The front half of a mobile robot's base needs a skin. Heights are from the floor, distances from the wheel axis, where it meets the rear skin with a 0.5 mm gap.

- Outline at 50 mm height: 508 mm wide at the axis, 248 mm forward, a rounded square narrowing 1.6° upward. The skin starts there.
- A steel base plate, 49 to 54 mm up, follows 7 mm inside the outline.
- Six printed blocks, screwed down on that plate, carry the skin: two on each flank, 45 and 145 mm forward, and two in front, 72 mm left and right. Each offers a face to bond to, 26 mm wide and 54 to 88 mm up.
- A black brim lies above, its underside at 245 mm, starting 6 mm inside the outline. Run-off from it must drain outward.
- Four sensor cups, 41.4 mm across, centred 143 mm up: two face forward, 125 mm left and right; one on each flank, 102 mm forward.
- Camera bezel: 101.4 x 31.4 mm with round ends, centred 77 mm up.
- A bump at the foot must pass into the base plate.
- 50 a year, wiped with disinfectant.

At 50 a year, a large thin skin suits vacuum forming over one open tool. I use ABS with a formed wall of 3.5 mm. The sheet thins as it is drawn over the tool, so it must start thicker than that. The cover comes off the tool fore and aft, so its flanks have 2° of draft from the side seams.

The top edge rolls inward at a 7 mm radius and runs on as a sill to 16 mm inside the outline. That puts 10 mm of it under the brim. The sill slopes outward at 11° in front and 12° at the sides, so drips run down the outside. It also rises 1 mm toward the side seams, which gives it draft too.

The wall leaves 3.5 mm to the base plate. It is bonded to the six blocks, which hold it without a screw hole and lead a bump into the plate. Between them, a bump at the foot closes that gap and lands on steel.

Openings are cut after forming: four 42 mm holes square to the surface and a 102 x 32 mm slot. Each leaves 0.6 mm of play for its fitting.

The model, in FreeCAD:

```python
"""Front cover."""

import math

import FreeCAD as App
import Part
from FreeCAD import Vector

HALF_W, HALF_D, FULLNESS, TAPER = 254, 248, 3.15, 1.6
COVER_LOW = 50
COVER_TOP = 244
SHELL_LOW = 280
WALL = 3.5
SEAM = 0.5
LEAN = 2  # draft of each half from the side seams
SILL_Z, SILL_W, SILL_RISE = 239, 16, 12  # the covers' rolled top edge runs on under the brim as a sill that sheds outward
SILL_PEAK = 1  # it rises so much toward the side seams, for draft
FRONT = -1
CROWN = 14
RIM_R = 7
SONAR_Z, SONAR_X, SONAR_Y = 143, 125, -102
SONAR_HOLE = 42
CAMERA_Z = 77
CAMERA_WINDOW = (102, 32)
UP = Vector(0, 0, 1)
RIGHT = Vector(1, 0, 0)


def sin(degrees):
    return math.sin(math.radians(degrees))


def cos(degrees):
    return math.cos(math.radians(degrees))


def tan(degrees):
    return math.tan(math.radians(degrees))


def taper(z):
    return (z - COVER_LOW) * tan(TAPER)


def footprint(half):
    """Outline at the foot of the covers, drafted for the FRONT half, or for both (0)."""
    points = []
    for turn in range(0, 360, 3):
        reach = (abs(sin(turn) / HALF_W) ** FULLNESS + abs(cos(turn) / HALF_D) ** FULLNESS) ** (-1 / FULLNESS)
        x, y = -reach * sin(turn), reach * cos(turn)
        points.append(Vector(x * (1 - tan(LEAN) * (half * y if half else math.hypot(y, CROWN)) / HALF_W), y, 0))
    curve = Part.BSplineCurve()
    curve.interpolate(Points=points, PeriodicFlag=True)
    return curve.toShape()


def plan(z, inset, half, peak=0):
    """Outline of the skin at that height, so far inside; it may rise to a peak at the side seams."""
    foot = footprint(half)
    points = []
    for k in range(32):
        spot = foot.getParameterByLength(foot.Length * k / 32)
        p = foot.valueAt(spot)
        rise = peak * (1 - half * p.y / HALF_D) ** 4
        points.append(p + UP.cross(foot.tangentAt(spot)) * (inset + taper(z)) + Vector(0, 0, z + rise))
    curve = Part.BSplineCurve()
    curve.interpolate(Points=points, Parameters=[k / 32 for k in range(33)], PeriodicFlag=True)
    return curve.toShape()


def on_skin(z, x=None, y=None, side=FRONT):
    """Point on the front at x, or on a flank at y, and the direction out of the skin there."""
    outline = plan(z, 0, FRONT)
    if y is None:
        ray = Part.makeLine(Vector(x, 0, z), Vector(x, side * 400, z))
    else:
        ray = Part.makeLine(Vector(0, y, z), Vector(side * 400, y, z))
    spot = outline.distToShape(ray)[1][0][0]
    along = outline.tangentAt(outline.Curve.parameter(spot))
    return spot, along.cross(UP) * cos(TAPER) + Vector(0, 0, sin(TAPER))


def cover_body(inset):
    """The body of the front cover with its rolled top edge and sill, running past the seam."""
    knee, run = SILL_Z + inset * (tan(SILL_RISE) - 1 / cos(SILL_RISE)), 90
    top = knee + SILL_PEAK + run * tan(SILL_RISE)
    sections = [
        plan(COVER_LOW - 110, inset, FRONT),
        plan(knee, inset, FRONT, SILL_PEAK),
        plan(top, inset + run, FRONT).rotated(Vector(0, 0, top), RIGHT, LEAN / 2),
    ]
    body = Part.makeLoft([Part.Wire([edge]) for edge in sections], True, True)
    middle = Part.Vertex(0, -HALF_D, knee)
    rim = min(body.Edges, key=lambda e: e.distToShape(middle)[0])
    return body.makeFillet(RIM_R - inset, [rim])


def plate_outline(z, inset):
    """Sixteen arcs that follow the skin at that height, so far inside."""
    outline = plan(z, inset, 0)
    spots = [outline.valueAt(outline.getParameterByLength(outline.Length * k / 32)) - Vector(0, 0, z) for k in range(32)]
    arcs = [Part.Arc(spots[k - 2], spots[k - 1], spots[k]).toShape() for k in range(0, 32, 2)]
    return Part.Face(Part.Wire(arcs))


def cover():
    room = Part.makeBox(600, 300 - SEAM / 2, SHELL_LOW - COVER_LOW, Vector(-300, -300, COVER_LOW))
    wall = cover_body(0).common(room)
    wall = wall.cut(plate_outline(COVER_TOP, SILL_W).extrude(Vector(0, 0, SHELL_LOW)))
    return wall.cut(cover_body(WALL)).removeSplitter()


def camera_slot():
    """Outline of the camera window, upright in the plane of the seam."""
    width, height = CAMERA_WINDOW
    r = height / 2
    c = width / 2 - r
    low, high = CAMERA_Z - r, CAMERA_Z + r
    return Part.Face(Part.Wire([
        Part.LineSegment(Vector(-c, 0, low), Vector(c, 0, low)).toShape(),
        Part.Arc(Vector(c, 0, low), Vector(c + r, 0, CAMERA_Z), Vector(c, 0, high)).toShape(),
        Part.LineSegment(Vector(c, 0, high), Vector(-c, 0, high)).toShape(),
        Part.Arc(Vector(-c, 0, high), Vector(-c - r, 0, CAMERA_Z), Vector(-c, 0, low)).toShape(),
    ]))


FRONT_SONARS = [on_skin(SONAR_Z, y=SONAR_Y, side=1), on_skin(SONAR_Z, SONAR_X), on_skin(SONAR_Z, -SONAR_X), on_skin(SONAR_Z, y=SONAR_Y, side=-1)]

front = cover()
for spot, out in FRONT_SONARS:
    front = front.cut(Part.makeCylinder(SONAR_HOLE / 2, 20, spot - out * 10, out))
front = front.cut(camera_slot().extrude(Vector(0, -300, 0)))

result = front.removeSplitter()
Part.show(result)
```
